At each end of a spraying drone, two flat members, one above and one below, tie three 40 mm box stubs to two 40 mm box rails; design the upper one, 600 a year. From the aircraft's middle, with y toward that end, the rails lie at x = ±150 with M4 through bolts 13 mm either side of their centrelines at y = 304 and 358; the end stub lies on the y axis with bolts at x = ±13, y = 419, 439 and 457; the tail's side stubs' axes end at (±237, 412), run inward at 10° to x with y falling, and have bolts 30, 50 and 125 mm from that end, 13 mm off axis; the nose's side stubs reach 60 mm farther out, with their bolts in the same places. The end rotor lifts up to 250 N at y = 985 and each side rotor as much at (±875, 525), a key must reach M6 terminals below at (±57, 323 and 345), four M3 standoffs stand at (±121, 300 and 340), and a hood's end wall is at y = 447, open at the stubs.

This is the top flange of a shallow box beam, so it wants to be flat, continuous and strong in compression. I laser-cut it from 3 mm 6061-T6: the outline and all holes come in one cut, with no tool to pay for.

The end rotor puts 250 N x 539 mm = 135 N m on the line where the stub leaves the plate. Shared between two plates 43 mm apart at their middles, that is 3.1 kN. I run a 40 mm wide tongue out over the stub, which sees 3.1 kN / 120 mm² = 26 MPa on average. The stress gathers in the tongue's inside corners, so they have 8 mm radii. The side stubs get tongues too, with 4 mm radii. These carry more, as their rotors stand 712 mm from the plate's edge: 250 N x 712 mm = 178 N m, which is 4.1 kN in each plate and 34 MPa on average. Even trebled in the corners, that is about 100 MPa, against a yield of 276 MPa.

Bolt holes are 4.3 mm. A 176 x 104 mm window with 32 mm corners opens over the terminals, and leaves a band of plate all round it. The standoffs press into four 4.2 mm holes outside the window.

The part in CadQuery (millimetres):

```python
"""Upper plate."""

import math
import cadquery as cq

ROTOR_X, ROTOR_Y, END_ROTOR_Y = 875, 525, 985
SWEEP = 10  # of the side arms
REACH = {"front": 550, "rear": 610, "end": 478}  # hinge pin to rotor
CLEAR = {3: 3.4, 4: 4.3, 5: 5.3, 6: 6.4}  # screw: clearance drill
COVER_END, COVER_SIDE = 455, 176
COVER_PLAN = [(102, COVER_END, 30), (134, 448, 20), (235, 360, 19)]
BOX = 40
RAIL_X = 150
BOLT_Y = 13
PLATE_BOLTS = {"front": (90, 110, 185), "rear": (30, 50, 125), "end": (12, 30, 50)}
PLATE_START = 292
PLATE_INSET = 9
PLATE_WINDOW = (176, 104, 352)
PLATE_T, TONGUE_R = 3, 8
SIDE_TONGUE_ROOT, SIDE_TONGUE_R = 60, 4  # where a side stub's tongue leaves the plate, and its inside corners
RAIL_BOLT_Y = (304, 358)
STUB_END = -38
TRAY_SCREW = [(x, y) for x in (121, -121) for y in (-300, -340)]


def sin(a):
    return math.sin(math.radians(a))


def cos(a):
    return math.cos(math.radians(a))


def both_sides(half):
    """A whole outline from its right half."""
    return [*half, *[(-x, *rest) for x, *rest in reversed(half) if x]]


def tail_stub_ends():
    """The outer ends of the three stubs at the tail, x pointing outward; the nose has its bolts in the same places."""
    reach = REACH["rear"] - STUB_END
    sides = [
        cq.Plane(
            origin=(s * (ROTOR_X - reach * cos(SWEEP)), ROTOR_Y - reach * sin(SWEEP), 0),
            xDir=(s * cos(SWEEP), sin(SWEEP), 0),
            normal=(0, 0, 1),
        )
        for s in (1, -1)
    ]
    tail = cq.Plane(origin=(0, END_ROTOR_Y - REACH["end"] + STUB_END, 0), xDir=(0, 1, 0), normal=(0, 0, 1))
    return [("rear", sides[0]), ("rear", sides[1]), ("end", tail)]


def rail_bolts():
    return [(s * RAIL_X + x, y) for s in (1, -1) for x in (BOLT_Y, -BOLT_Y) for y in RAIL_BOLT_Y]


def plate_bolts():
    return [
        end.toWorldCoords((-x, y, 0)).toTuple()[:2]
        for kind, end in tail_stub_ends()
        for x in PLATE_BOLTS[kind]
        for y in (BOLT_Y, -BOLT_Y)
    ] + rail_bolts()


def fillet_corner(body, point, radius):
    """Round the upright edge nearest to a point."""
    return body.edges("|Z").edges(cq.selectors.NearestToPointSelector(point)).fillet(radius)


# the cover's plan, moved inward
corners = both_sides([(COVER_SIDE - 2, PLATE_START - PLATE_INSET, 12), *reversed(COVER_PLAN)])
plate = (
    cq.Workplane("XY")
    .polyline([(x, y) for x, y, r in corners])
    .close()
    .offset2D(-PLATE_INSET)
    .extrude(PLATE_T)
)
for x, y, r in corners:
    plate = fillet_corner(plate, (x, y, 0), r - PLATE_INSET)

# tongues over the stubs
for kind, end in tail_stub_ends():
    tongue = (
        cq.Workplane(end)
        .center(10 - PLATE_BOLTS[kind][0] - 80 / 2, 0)
        .rect(80, BOX)
        .extrude(PLATE_T)
        .edges("|Z")
        .fillet(3)
    )
    plate = plate.union(tongue)

for s in (1, -1):
    plate = fillet_corner(plate, (s * BOX / 2, COVER_END - PLATE_INSET, 0), TONGUE_R)
for kind, end in tail_stub_ends():
    if kind == "rear":
        for s in (1, -1):
            root = end.toWorldCoords((-SIDE_TONGUE_ROOT, s * BOX / 2, 0)).toTuple()
            plate = fillet_corner(plate, root, SIDE_TONGUE_R)

# bolt holes, window and tray screws
bolts = cq.Workplane("XY").pushPoints(plate_bolts()).circle(CLEAR[4] / 2).extrude(PLATE_T)
window = (
    cq.Workplane("XY")
    .center(0, PLATE_WINDOW[2])
    .rect(*PLATE_WINDOW[:2])
    .extrude(PLATE_T)
    .edges("|Z")
    .fillet(32)
)
tray_screws = (
    cq.Workplane("XY")
    .pushPoints([(x, -y) for x, y in TRAY_SCREW])
    .circle(4.2 / 2)
    .extrude(PLATE_T)
)

result = plate.cut(bolts).cut(window).cut(tray_screws)
```
